A suction strainer of about 0.2 kg, filled, hangs beside a drone's spray tank and needs a support from the frame plate above. Heights count down from the plate's underside and distances outward from the tank rim's face. Two M3 screws, 6 mm long, come down through the 2.5 mm plate 20 mm inside that face and 14 mm apart. Only 4.4 mm lies free between plate and tank; the rim ends 22.4 mm down, and below it the tank steps in 15 mm. The strainer's flat boss stands 5 mm outside the rim face, its axis 22 mm beyond, leaning 22 degrees, with M4 threads 36 mm down on the centreline and 52.7 mm down, 6.7 mm to one side. Landings reach 5 g. Spray-wet; 200 a year.

One leg under the plate and one down past the rim make an L, and stock 6061-T6 angle already has that shape. Sawing a 40 mm length and drilling it in a jig needs no bending and no tool. Legs of 65 and 35 mm are no common stock size, so both are sawn down from a larger 3 mm angle, such as 80 x 40.

The angle is 3 mm thick, which leaves 1.4 mm between its flange and the tank. There is no room for nuts, so the flange itself is tapped M3; the 6 mm screws show only 0.5 mm below it. The web's inner face clears the rim by 2 mm and its outer face meets the strainer's boss.

The web is 65 mm long, ending about 10 mm past the lower hole. Both 4.5 mm holes lie below the rim, where the tank steps in and leaves space for screw heads. They are set on the slant, so a square-cut bracket holds a leaning strainer.

At 5 g the strainer pulls 10 N, 47 mm from the M3 screws: 470/51 = 9 MPa across the tapped holes. Anodising protects it.

The part in CadQuery (millimetres):

```python
"""Strainer bracket. A length of stock angle, drawn upside down: Z runs down from the plate's underside and X inward; its origin is on its outer corner, 5 mm outside the rim's face"""

import math

import cadquery as cq

CLEAR = {3: 3.4, 4: 4.5, 6: 6.4}  # clearance holes for M3, M4 and M6
CLAMP_Z = 19.5
PLATE_T = 2.5
BOTTOM_Z = -CLAMP_Z - PLATE_T
HANGER_GAP = 2
HANGER_BOLTS = [(-20, -7), (-20, 7)]
STRAINER_Z = -58
STRAINER_TILT = math.radians(22)
STRAINER_BOLTS = (0, -18)
STRAINER_ANGLE, STRAINER_T = (35, 40, 65), 3

ANGLE_TAPS = [(HANGER_GAP + STRAINER_T - x, y) for x, y in HANGER_BOLTS]
ANGLE_HOLES = [(-h * math.sin(STRAINER_TILT), BOTTOM_Z - STRAINER_Z - h * math.cos(STRAINER_TILT)) for h in STRAINER_BOLTS]

flange, length, web = STRAINER_ANGLE
taps = cq.Workplane("XY").pushPoints(ANGLE_TAPS).circle(3 / 2).extrude(STRAINER_T)
holes = cq.Workplane("YZ").pushPoints(ANGLE_HOLES).circle(CLEAR[4] / 2).extrude(STRAINER_T)
bracket = (
    cq.Workplane("XY")
    .box(flange, length, STRAINER_T, centered=(False, True, False))
    .union(cq.Workplane("XY").box(STRAINER_T, length, web, centered=(False, True, False)))
    .cut(taps)
    .cut(holes)
)

result = bracket
```
